Design the gear that turns a toy's drive through a right angle and passes it on. Heights are along its own axis, from the level of the motor's axis.

- It runs free on a steel pin of 1.5 mm diameter, between two fixed bosses at -4.4 and +5.45 mm.
- Input: a motor pinion with 10 teeth, module 0.5, 20 degrees, tip diameter 6.3 and root 3.6 mm, tooth 0.9 mm thick on its 5 mm pitch circle. It lies across the axis, 7.0 to 10.2 mm from it. Ratio 3.4 to 1.
- Output: a spur wheel with 38 teeth, module 0.5, profile shift -0.3, at 12 mm centres, from -0.6 to +1.0 mm. Ratio 3.8 to 1.
- Speed about 2,940 rpm; torque 0.17 mN m, 0.31 when stalled.
- The housing is moulded, so expect some play.
- 150,000 a year.

The two ratios ask for 34 crown teeth and a 10-tooth pinion. I mould both as one piece in acetal, which runs on a steel pin with little grease.

The crown's teeth point toward the motor and reach from 8.2 to 9.3 mm radius. They can't be much longer. The flank that fits the motor pinion leans 13 degrees at the inner end and already 31 at the outer.

Tilt is the main danger, since it pulls the teeth out of mesh. A slim hub runs on 3 mm past the pinion, which makes the bore 9.6 mm long. With 0.1 mm of play on the pin, the crown's edge then moves only about 0.1 mm. The hub is 3.2 mm thick, less than the pinion's 3.6 mm root, so hub, pinion and crown teeth all leave the mould in one direction.

The tooth force pushes the gear away from the motor. The back of the hub therefore runs 0.05 mm from its boss, and the 0.2 mm of float lies at the other end.

The part in build123d (millimetres):

```python
"""Crown gear. The motor's axis lies in z = 0; crown teeth and pinion point to -z."""

import math
from build123d import *

LEAD_IN = 0.3
MODULE, PRESSURE_ANGLE, BACKLASH = 0.5, 20, 0.1
SHIFT = 0.3  # profile shift: plus on the pinions, minus on the wheels
MOTOR_TEETH = 10
CROWN_TEETH = 34
PINION_TEETH = 10
PINION_ADDENDUM, WHEEL_ADDENDUM, TIP_CLEARANCE = 0.65, 0.5, 0.2
GEAR_BORE = 1.6
GEAR_LEAD_IN = 0.15
CROWN_HUB_R, CROWN_HUB_L = 1.6, 3  # the long hub keeps the crown from tilting on its pin
GEAR_WEB = 1
CROWN_TIPS, CROWN_ROOT = ((8.2, 2.05), (9.3, 2.2)), 3.3  # (radius, tip) at each end of a tooth; tip and root from the motor's axis
CROWN_PINION_END, CROWN_BACK = -1.2, 5.4


def polar(radius, angle, centre=(0, 0)):
    return (centre[0] + radius * math.cos(math.radians(angle)), centre[1] + radius * math.sin(math.radians(angle)))


UP = (Align.CENTER, Align.CENTER, Align.MIN)


def outline(points):
    """A polygon that faces +z whichever way its points run."""
    area = sum(a[0] * b[1] - b[0] * a[1] for a, b in zip(points, points[1:] + points[:1]))
    return Face(Wire.make_polygon(points if area > 0 else points[::-1]))


def turned(profile, arc=360):
    """A solid of revolution about z from (radius, z) points."""
    with BuildPart(mode=Mode.PRIVATE) as solid:
        with BuildSketch(Plane.XZ):
            add(outline(profile))
        revolve(axis=Axis.Z, revolution_arc=arc)
    return solid.part


def through_hole(d, length, mouth=LEAD_IN):
    """The room of a hole from z = 0 to length, with both mouths chamfered."""
    return turned([(0, 0), (d / 2 + mouth, 0), (d / 2, mouth), (d / 2, length - mouth), (d / 2 + mouth, length), (0, length)])


def involute(angle):
    return math.tan(angle) - angle


def tooth_half_angle(teeth, shift, radius, backlash):
    """Half the angle that an involute tooth takes up at a radius."""
    pitch_r, alpha = MODULE * teeth / 2, math.radians(PRESSURE_ANGLE)
    thickness = MODULE * (math.pi / 2 + 2 * shift * math.tan(alpha)) - backlash
    return thickness / (2 * pitch_r) + involute(alpha) - involute(math.acos(min(1, pitch_r * math.cos(alpha) / radius)))


def tip_radius(teeth):
    return MODULE * teeth / 2 + (PINION_ADDENDUM if teeth <= PINION_TEETH else WHEEL_ADDENDUM)


def gear_outline(teeth):
    """Involute teeth, the first on +x. Pinions are shifted out; wheels are shifted in and take the backlash."""
    shift, backlash = (SHIFT, 0) if teeth <= PINION_TEETH else (-SHIFT, BACKLASH)
    pitch_r, tip_r = MODULE * teeth / 2, tip_radius(teeth)
    root_r = tip_r - PINION_ADDENDUM - WHEEL_ADDENDUM - TIP_CLEARANCE
    start_r = max(root_r, pitch_r * math.cos(math.radians(PRESSURE_ANGLE)))
    radii = [start_r, (start_r + tip_r) / 2, tip_r]
    halves = [math.degrees(tooth_half_angle(teeth, shift, r, backlash)) for r in radii]
    with BuildSketch(mode=Mode.PRIVATE) as tooth:
        with BuildLine():
            below, above = ([polar(r, way * half) for r, half in zip(radii, halves)] for way in (-1, 1))
            ThreePointArc(*below)
            Line(below[-1], above[-1])
            ThreePointArc(*above)
            Polyline(above[0], polar(root_r - 0.1, halves[0]), polar(root_r - 0.1, -halves[0]), below[0])
        make_face()
    with BuildSketch(mode=Mode.PRIVATE) as gear:
        Circle(root_r)
        with PolarLocations(0, teeth):
            add(tooth.sketch)
    return gear.sketch


def crown_tooth_section(radius, tip_z):
    """A crown tooth where it crosses a radius: the rack that fits the motor pinion there."""
    rolling_r = radius * MOTOR_TEETH / CROWN_TEETH
    slope = math.tan(math.acos(MODULE * MOTOR_TEETH / 2 * math.cos(math.radians(PRESSURE_ANGLE)) / rolling_r))
    half = math.pi * radius / CROWN_TEETH - rolling_r * tooth_half_angle(MOTOR_TEETH, SHIFT, rolling_r, 0) - BACKLASH / 2
    tip, root = (half + (z - rolling_r) * slope for z in (tip_z, CROWN_ROOT))
    return Plane.YZ.offset(radius) * outline([(-tip, tip_z), (tip, tip_z), (root, CROWN_ROOT), (-root, CROWN_ROOT)])


end = CROWN_PINION_END - CROWN_HUB_L
with BuildPart(mode=Mode.PRIVATE) as tooth:
    loft([crown_tooth_section(*at) for at in CROWN_TIPS], ruled=True)
with BuildPart() as crown:
    with Locations((0, 0, CROWN_ROOT)):
        Cylinder(CROWN_TIPS[1][0] + 0.1, GEAR_WEB, align=UP)
    with PolarLocations(0, CROWN_TEETH):
        add(tooth.part)
    extrude(Plane.XY.offset(CROWN_PINION_END) * gear_outline(PINION_TEETH), amount=CROWN_ROOT - CROWN_PINION_END)
    with Locations((0, 0, end)):
        Cylinder(CROWN_HUB_R, CROWN_BACK - end, align=UP)
        add(through_hole(GEAR_BORE, CROWN_BACK - end, GEAR_LEAD_IN), mode=Mode.SUBTRACT)

result = crown.part
```
